A lifting frame slides on two upright posts, 24.9 mm in diameter, and each post needs a cap that holds a rubber ring on its top end. The ring measures 24 × 32 × 4 mm. At full height a shoulder inside the sliding sleeve, with a 28 mm bore, pushes the ring up against the cap with about 1 kN; above the shoulder the sleeve's bore is 34 mm and has to pass the cap. Each post has an M8 thread in its end, for a button-head screw whose head is 14 mm across. The same piece should also keep a pinion on its 20 mm shaft, again with an M8 screw; the pinion measures 46.5 mm across the tooth roots. That makes 3,000 a year, for dry indoor use.

A plain disc covers both jobs. At 32 mm it backs the rubber ring over its full width and still passes the 34 mm bore with 1 mm all round. On the pinion it overlaps the 20 mm bore by 6 mm a side and stays inside the tooth roots.

The ring pushes the disc up, away from the post, so only the screw's 14 mm head holds it down. The push acts about 8 mm outside the head's edge, and 4 mm of S355 still hardly bends: 1 kN spread round some 44 mm gives about 70 MPa, a fifth of the yield strength. The hole is 8.4 mm for the M8 screw. The disc is laser-cut, tumbled to take the edge off where the rubber bears, and zinc-plated.

CAD program (OpenSCAD, mm):

```openscad
// End washer.

$fn = 96;

WASHER_D = 32;
WASHER_T = 4;
HOLE_D = 8.4;
eps = 0.01;

difference() {
    cylinder(d = WASHER_D, h = WASHER_T);
    translate([0, 0, -eps])
        cylinder(d = HOLE_D, h = WASHER_T + 2 * eps);
}
```
